Plastic strip, 20 x 0.8 mm, has to be led the last stretch to a sewing needle and cut on the way. Positions are from the needle hole, heights from the sewing surface.

The strip arrives 117 mm ahead of the needle and should be guided to 60 mm ahead, on the needle's line. The shade slides along underneath, so keep everything at least 4 mm up. The only support is a vertical frame face, 30 mm to one side. A moving knife, 28 mm wide and 3 mm thick, comes down from 78 to 81 mm ahead. It shears against a fixed lower knife: a bar 38 x 12 x 3 mm, 81 to 93 mm ahead, with two horns, 3 mm thick, standing up beside the strip to 14 mm off centre. Two M3 threads in the bar, 14.7 mm either side of centre and 88.5 mm ahead, take its screws. The bar's top must be flush with the track at 8 mm height. A sheet lid closes the top.

The knife can push with 185 N. 20 a year of this hand.

One milled block guides the strip and holds the lower knife, so track and cutting edge stay level. It is 49 mm wide, 57 mm long and 8 mm high, with its underside 5 mm above the sewing surface for the shade to pass. The track is 20.6 mm wide, 0.3 mm of play per side.

A 3 mm deep groove across the underside takes the lower knife. Since the floor is also 3 mm thick, the knife itself becomes the floor there and lies flush. A slot 31 x 7.2 mm lets the moving knife and the horns through. The lower knife's screws have 3.4 mm holes, so it can be set to the blade.

Beyond the slot, a freshly cut strip would catch on square edges: it crosses 3.6 mm of open slot, and lying askew its corner can stand 0.6 × 7.2 / 32.4 = 0.13 mm outside the wall. So the floor's edge there, 77.4 mm ahead, has a 0.5 mm chamfer, and the edges of both track walls 1 mm. The floor's chamfer runs 0.3 mm past the track on each side, to meet that corner too.

The block hangs from two M4 threads in its side, 4 mm above its lower edge. At 185 N and 30 mm reach they share 185 × 30 / 4 = 1.4 kN, which M4 screws hold. Stainless 304 takes a polish and keeps it under the sliding strip without any coating.

The model, in CadQuery:

```python
"""Strip channel. Leads the strip to the needle; the lower knife lies in a groove across its underside, level with its floor."""

import math
import cadquery as cq


def both(half, middle=0):
    return middle - half, middle + half


def grid(us, vs):
    return [(u, v) for u in us for v in vs]


def mid(span):
    return (span[0] + span[-1]) / 2


def size(span):
    return span[-1] - span[0]


METRIC = {3: (0.5, 3.4, 5.5, 2.5, 5.5, 2.4), 4: (0.7, 4.5, 7, 3, 7, 3.2), 5: (0.8, 5.5, 8.5, 4, 8, 4.7), 6: (1, 6.6, 10, 5, 10, 5.2),
          8: (1.25, 9, 13, 6, 13, 6.8), 10: (1.5, 11, 16, 8, 16, 8.4), 12: (1.75, 13.5, 18, 10, 18, 10.8), 16: (2, 17.5, 24, 14, 24, 14.8)}
GAP = 0.2
LAPPED = 0.02
FEEDER_X = (36, 114)
FEEDER = 12
FEEDER_Y = -140
STRIP = 20
FEEDER_FACE = FEEDER_X[0] - FEEDER / 2
KNIFE_Y = (-81, -78)
KNIFE_PLAY = 0.6
WALL_LEAD, FLOOR_LEAD = 1, 0.5  # chamfers where a freshly cut strip enters the track again
CHANNEL_X, CHANNEL_Y, CHANNEL_Z, CHANNEL_FLOOR = -19, (FEEDER_Y + 23, -60), (5, 13), 3
CHANNEL_SCREWS, CHANNEL_LID = grid((-110, -98), [9]), grid([21], [-68])
LOWER_KNIFE_Y, LOWER_KNIFE_SCREWS = (KNIFE_Y[0] - 12, KNIFE_Y[0] - LAPPED), grid(both(14.7), [KNIFE_Y[0] - 7.5])
HORN_X = (STRIP / 2 + 0.5, STRIP / 2 + 4)
HORN_Y = KNIFE_Y[0] - 3


def block(xs, ys, zs):
    return cq.Workplane("XY", origin=(mid(xs), mid(ys), mid(zs))).box(size(xs), size(ys), size(zs))


def tapped(m, place, depth):
    """A blind thread into a face that looks toward +X; the core hole runs on under it and ends in the drill's point."""
    core = round(m - METRIC[m][0] + 0.001, 1) / 2
    end = depth + 2.5 * METRIC[m][0]
    tip = end + core / math.tan(math.radians(59))
    return (
        cq.Workplane("XY", origin=place)
        .polyline([(0, 0), (0, m / 2), (-depth, m / 2), (-depth, core), (-end, core), (-tip, 0)])
        .close()
        .revolve(360, (0, 0), (1, 0))
    )


def knife_slot():
    return block(both(HORN_X[1] + 1.5), (HORN_Y - KNIFE_PLAY, KNIFE_Y[1] + KNIFE_PLAY), CHANNEL_Z).edges("|Z").fillet(2.2)


floor = CHANNEL_Z[0] + CHANNEL_FLOOR
half, rear = STRIP / 2 + 0.3, KNIFE_Y[1] + KNIFE_PLAY

piece = (
    block((CHANNEL_X, FEEDER_FACE), CHANNEL_Y, CHANNEL_Z)
    .copyWorkplane(cq.Workplane("XY", origin=(0, 0, CHANNEL_Z[1])))
    .pushPoints(CHANNEL_LID)
    .hole(3)
    .pushPoints(LOWER_KNIFE_SCREWS)
    .hole(METRIC[3][1])
    .cut(knife_slot())
    .cut(block(both(half), CHANNEL_Y, (floor, CHANNEL_Z[1])))
    .cut(block((CHANNEL_X, FEEDER_FACE), (LOWER_KNIFE_Y[0] - GAP, rear), (CHANNEL_Z[0], floor)))
)

wall_lead = (
    cq.Workplane("XY", origin=(0, 0, floor))
    .polyline([(-half - WALL_LEAD, rear), (half + WALL_LEAD, rear), (half, rear + WALL_LEAD), (-half, rear + WALL_LEAD)])
    .close()
    .extrude(CHANNEL_Z[1] - floor)
)
floor_lead = (
    cq.Workplane("YZ")
    .polyline([(rear, floor - FLOOR_LEAD), (rear + FLOOR_LEAD, floor), (rear, floor)])
    .close()
    .extrude(half + 0.3, both=True)  # wider than the track, as the strip can lie askew
)
piece = piece.cut(wall_lead).cut(floor_lead)

for y, z in CHANNEL_SCREWS:
    piece = piece.cut(tapped(4, (FEEDER_FACE, y, z), 10))

result = piece
```
